- Holds a welding torch's live brass body inside an earthed metal tube and keeps the two apart electrically.
- Datum: the rear end, distances running forward. Angles from one mark.
- Tube: 46 mm bore to 54 mm, then a 6 mm lip with a 36.2 mm hole. The holder goes in from the rear.
- Brass body: 36.04 mm across to 26 mm, then 34.5 mm to 49 mm, pushed in flush from the rear. At 19 mm a 4 mm dowel stands 1.5 mm out of it at 0°.
- Copper neck: 18 mm across, leaving at the front.
- The tube's M6 set screw points in at 14 mm, 90°.
- A key must reach the body's M4 pinch screw at 41 mm, through a 10 mm hole in the tube. It points along 90°, 12.2 mm off the axis towards 0°. The screw goes in last, by the same way, and its head is 7 mm across.
- Welding voltage, a hot neck, spatter. A jammed tip can apply 45 N m about the axis. 3,000 a year.

It must insulate, stay stiff when hot and hold press fits. Phenolic laminate does all three and turns well, whereas a common thermoplastic would creep under the presses.

The rear is 46.04 mm outside and 36 mm inside, so 5 mm of insulation surrounds the live body, and both fits are pressed by 0.04 mm. The shoulder at 54 mm stops on the tube's lip.

In front of the lip the holder runs on to 97 mm, narrowing from 36 to 28 mm. That nose covers the neck and lengthens the path for current over a dirty surface.

A slot through the wall, open to the rear, lets the dowel slide in and sets the body's angle. It leaves 3.5 mm of air between dowel and tube. A flat dimple, 1.5 mm deep, takes the set screw without piercing the wall. An 8 mm side hole leads to the pinch screw. Left open, it would let in spatter and dust, and only about 6 mm of surface there parts live brass from the tube. So a silicone plug closes the tube's hole once the screw is tight. Its stem is 10.5 mm across, to grip in the 10 mm hole, and 7 mm long, to end short of the holder. By its head it is pulled out when the screw must be reached again. The dowel bears on only 1.5 mm of wall, so the presses must carry most of the 45 N m. This is to be tested.

The model, in CadQuery:

```python
"""Neck holder. Its rear end lies at z = 200 and z runs forward; 0° is +x and 90° is +y."""

import cadquery as cq

LEAD_IN = 0.5

MOUNT_END = 260
HOLDER_END = 297
NECK_D = 18
NECK_START = 214
BODY_D = 36
BODY_START = 200
BODY_END = 249
HOLDER_D = 46
HOLDER_STEP = MOUNT_END - 6

outer_r = (HOLDER_D + 0.04) / 2
body_r = BODY_D / 2
neck_r = (NECK_D + 0.1) / 2

# Corners (radius, z) of a round piece, its edges broken.
corners = [
    (outer_r - LEAD_IN, BODY_START),
    (outer_r, BODY_START + LEAD_IN),
    (outer_r, HOLDER_STEP - LEAD_IN),
    (outer_r - LEAD_IN, HOLDER_STEP),
    (18, HOLDER_STEP),
    (18, MOUNT_END + 18),
    (14.103, 296.5107),
    (14 - LEAD_IN, HOLDER_END),
    (neck_r + LEAD_IN, HOLDER_END),
    (neck_r, HOLDER_END - LEAD_IN),
    (neck_r, BODY_END + LEAD_IN),
    (neck_r + LEAD_IN, BODY_END),
    (body_r, BODY_END),
    (body_r, BODY_START + LEAD_IN),
    (body_r + LEAD_IN, BODY_START),
]

holder = cq.Workplane("XZ").polyline(corners).close().revolve(360, (0, 0, 0), (0, 1, 0))

# in a flat-bottomed dimple
holder_screw = (
    cq.Workplane("XZ", origin=(0, HOLDER_D / 2 - 1.5, NECK_START))
    .circle(6.1 / 2)
    .extrude(-2)
)

# a silicone plug in the tube shuts the way to the pinch screw
pinch_screw = (
    cq.Workplane("XZ", origin=(12.2, 6.5, BODY_END - 8))
    .circle(8 / 2)
    .extrude(-16)
)

# open at the rear end
neck_key = (
    cq.Workplane("YZ", origin=(NECK_D / 2 + 7.5, 0, NECK_START - 5.5))
    .rect(4.02, 27)
    .extrude(8)
    .edges("|X")
    .fillet(2)
)

result = holder.cut(holder_screw).cut(pinch_screw).cut(neck_key)
```
